A drone's removable cover has an open-bottomed slot, 47 mm wide and 44.5 high, over each of its four arms. This part closes the slot round the arm against pesticide spray, and it must let the cover be lifted off and put back without tools. The arm is a 30 mm tube with its axis 10 above the cover's lower edge. Inside, the wall round the slot is flat for 60 mm across and 47.4 up from that edge. Foam on the body closes the space under the tube. Yearly need: 1,200.

Since the cover moves up and down over a fixed tube, the seal has to be a flexible lip that is open below. I cut it from 1 mm EPDM, which stands weather and water-based sprays and bends aside as the cover goes on.

It measures 56 x 47. That overlaps the slot by 4.5 at each side and 2.5 at the top, enough to stick it to the wall, and stays on the flat.

The notch has a round top centred on the tube's axis, 10 up, and straight sides down to the lower edge. It is 29.4 wide, so the lip presses on the 30 mm tube by 0.3 over its top and sides. A closed hole would seal better, but the arm would have to come off before the cover could.

A steel-rule die cuts the whole outline in one stroke.

CAD program (OpenSCAD, mm):

```openscad
// Slot apron. Stuck inside the cover, it shuts an arm's slot against spray and lies on the tube.

$fn = 96;
eps = 0.01;

ARM_Z = 440;
TUBE_D = 30;
TRAY_Z = 421;
TRAY_H = 7;
GASKET_T = 3;  // closed-cell foam
GASKET_SQUEEZE = 1;
APRON_W = 56;
APRON_H = 47;
APRON_T = 1;
APRON_LIP = 0.3;
COVER_Z = TRAY_Z + TRAY_H + GASKET_T - GASKET_SQUEEZE;

axis = ARM_Z - COVER_Z;
notch = TUBE_D - 2 * APRON_LIP;

module apron() {
    linear_extrude(APRON_T)
        difference() {
            translate([-APRON_W / 2, 0])
                square([APRON_W, APRON_H]);
            translate([0, axis]) {
                circle(d = notch);
                translate([-notch / 2, -axis - eps])
                    square([notch, axis + eps]);
            }
        }
}

apron();
```
